Two drums of a desk clock, overhung on either side of a column, need a common shaft that steadies them while each turns freely at its own speed. From the column's mid-plane, the shaft passes bores that are 3.15 mm at their narrowest, 15.2 mm to each side; the left drum ends at 95.5 mm and the right drum's knob has its inner boss face at 103.9 mm. The drums are already located endwise, so retaining clips must only keep the shaft in and stay clear of both faces. Someone may lean on the knob's outer end, 105.5 mm out, with 5 N. The clock lives indoors, the shaft's ends are in view, and 50,000 are needed each year.

Leaning on the knob is the load that matters. If the shaft carried it alone from the bore at 15.2 mm, the moment would be 5 × 90 = 450 N mm. A 3 mm rod then sees 170 MPa, against about 240 MPa for soft 303 stainless. A 2.5 mm rod would see about 290 MPa and begin to yield.

Stainless 303 cuts cleanly and needs no plating where the ends show. Bright-drawn 3 mm rod already runs in a 3.15 mm bore, so only the ends are turned: 0.3 mm chamfers, and a groove 2.3 mm across and 0.65 mm wide for a standard E-clip.

The grooves start 0.7 mm beyond each drum's face, so both clips stand clear while the shaft is centred. Nothing else holds it endwise: it can drift 0.7 mm either way until one clip touches a face and rubs lightly, but the two can never pinch the drums between them. That still misses the need for clips that stay clear. The shaft must be fixed to one drum: a drop of epoxy between it and the knob's bore, left to set with the shaft centred, keeps both clips off the faces, and the left drum still turns freely on the shaft. The shaft is 206 mm long, from 98 mm on the left to 108 mm on the right. Both grooves lie close to the ends, where the bar can be held near the cut.

The model, in OpenSCAD:

```openscad
// Shaft.

$fn = 96;

MINUTE_X = 25;
HOUR_X = 23.5;
FLAP_W = 72;
KNOB_L = 8.5;
KNOB_X = MINUTE_X + FLAP_W;
SHAFT_D = 3;
SHAFT_ENDS = [-98, 108];
SHAFT_CHAMFER = 0.3;
GROOVE_D = 2.3;
GROOVE_W = 0.65;
CLIP_PLAY = 0.7;  // the drums are located endwise without the shaft; its clips only keep it in, and stand this far clear when it is centred
GROOVES = [-HOUR_X - FLAP_W - CLIP_PLAY - GROOVE_W, KNOB_X + KNOB_L - 0.9];
eps = 0.01;

module rod(d, start, end, chamfer) {
    rotate_extrude()
        polygon([
            [0, start],
            [d / 2 - chamfer, start],
            [d / 2, start + chamfer],
            [d / 2, end - chamfer],
            [d / 2 - chamfer, end],
            [0, end]
        ]);
}

module groove() {
    difference() {
        cylinder(h = GROOVE_W, r = SHAFT_D);
        translate([0, 0, -eps])
            cylinder(h = GROOVE_W + 2 * eps, d = GROOVE_D);
    }
}

module shaft() {
    difference() {
        rod(SHAFT_D, SHAFT_ENDS[0], SHAFT_ENDS[1], SHAFT_CHAMFER);
        for (z = GROOVES)
            translate([0, 0, z])
                groove();
    }
}

shaft();
```
